Inside a 50 mm steel conveyor roller, a rubber cushion turned by the gearmotor has to drive the tube, through a part fitted from the tube's open end. The tube's bore steps from 47.2 to 47.75 mm at a ledge, which is the datum, and keeps that size for 22 mm outward, then widens to 47.9 mm as far as the open end; the cushion reaches 13 mm past the ledge and needs 1 mm of free length beyond, and its eight round-crowned lobes measure 38.4 mm over the crowns and 8.1 mm across the flanks at the ledge, narrowing by 1.5° a side, with 26.1 mm at the roots. A hexagonal hub 20 mm over its corners turns with the cushion and sticks out to 28 mm, and a fixed shaft begins at 37 mm; the drive is 2.8 N m at starting, in both directions with every box, near a motor that may reach 105 °C, for 50,000 rollers a year.

A lobed socket is awkward to cut but easy to cast, so at 50,000 a year this is an A380 die casting, with only the outside turned. The socket is 38 mm over its lobes and 8 mm wide just behind its chamfered mouth. It squeezes the rubber by 0.4 and 0.1 mm, which takes up the play at each reversal. Its 2.5 mm corners leave the round crowns room to bulge, and its 14 mm depth gives the 1 mm of end play.

The seat is 47.81 mm across, a 0.06 mm press in the tube, and 17 mm long. At a friction of 0.1 it needs only 2,800 / (0.1 × π × 47.75 × 17 × 23.9) = 0.46 MPa of pressure. Aluminium grows more than steel, so heat tightens the grip.

The front edge has just a 0.15 mm chamfer, because the ledge it stops on is less than 0.3 mm wide. Behind the seat, a 47 mm skirt stands clear of the tube. Pockets between eight ribs keep its walls even, and the tapering hole clears the hub by at least 1 mm.

CAD program (CadQuery, mm):

```python
"""Tube driver."""

import math
import cadquery as cq

PRESS = 0.06  # interference of the large turned seats, which are held to IT7
STEP = 0.15  # between two seats in line in the tube: the driver passes the outer one freely
LEAD = 0.5
DRAFT, CAST_R = 1.5, 0.7
RIBS, RIB_W = 8, 2.5  # in the cored die castings
TUBE_SEAT = 47.9
INNER_SEAT = TUBE_SEAT - STEP  # the tube's bore where the driver sits
LOBES = 8
LOBE_D = 38
LOBE_ROOT = 27
LOBE_W = 8
LOBE_RADII = (2.5, 0.8)
WEB = 3
DRIVER_SOCKET, DRIVER_L, DRIVER_HOLE, DRIVER_SKIRT_D = 14, 23, 23, 47
DRIVER_POCKETS = 28, 42.5, DRIVER_L - DRIVER_SOCKET - WEB


def die_core(plane, outline, depth, angle=DRAFT):
    """A drafted room with a filleted floor."""
    core = cq.Workplane(plane).placeSketch(outline).extrude(depth, taper=angle)
    floor = ">Z" if plane.zDir.z > 0 else "<Z"
    return core.faces(floor).edges().fillet(CAST_R)


def pockets(inside, outside, depth, mouth, way):
    """The cored rooms between the ribs of a die casting."""
    outline = (
        cq.Sketch()
        .circle(outside / 2)
        .circle(inside / 2, mode="s")
        .parray(outside / 2, 0, 360, RIBS)
        .rect(outside, RIB_W, mode="s")
        .reset()
        .vertices()
        .fillet(1.4)
        .reset()
    )
    return die_core(cq.Plane((0, 0, mouth), (1, 0, 0), (0, 0, way)), outline, depth)


def star(tip, root, width, tip_r, root_r):
    outline = (
        cq.Sketch()
        .circle(root / 2)
        .parray(tip / 2, 0, 360, LOBES)
        .rect(tip, width)
        # the circle's seam lies between two lobes
        .push([cq.Location((0, 0, 0), (0, 0, 1), 180 / LOBES)])
        .circle(tip / 2, mode="i")
        .reset()
        .clean()
    )
    for d, r in ((tip, tip_r), (root, root_r)):
        outline = (
            outline.vertices()
            .filter(lambda v: abs(math.hypot(v.X, v.Y) - d / 2) < 0.01)
            .fillet(r)
            .reset()
        )
    return outline


LOBED = star(LOBE_D, LOBE_ROOT, LOBE_W, *LOBE_RADII)

driver = (
    cq.Workplane("XY")
    .circle((INNER_SEAT + PRESS) / 2)
    .extrude(DRIVER_SOCKET + WEB)
    .faces("<Z")
    .edges()
    .chamfer(STEP)  # its face stops on the tube's ledge
)
skirt = (
    cq.Workplane("XY", origin=(0, 0, DRIVER_SOCKET))
    .circle(DRIVER_SKIRT_D / 2)
    .extrude(DRIVER_L - DRIVER_SOCKET)
)
driver = driver.union(skirt).cut(die_core(cq.Plane.XY(), LOBED, DRIVER_SOCKET))

mouth = cq.selectors.BoxSelector(
    (-LOBE_D / 2 - 1, -LOBE_D / 2 - 1, -1), (LOBE_D / 2 + 1, LOBE_D / 2 + 1, 1), boundingbox=True
)
driver = driver.faces("<Z").edges(mouth).chamfer(LEAD)

bore = (
    cq.Workplane("XY", origin=(0, 0, DRIVER_SOCKET))
    .circle(DRIVER_HOLE / 2)
    .extrude(DRIVER_L - DRIVER_SOCKET, taper=2 * DRAFT)
)
driver = driver.cut(bore).cut(pockets(*DRIVER_POCKETS, DRIVER_L, -1))

result = driver
```
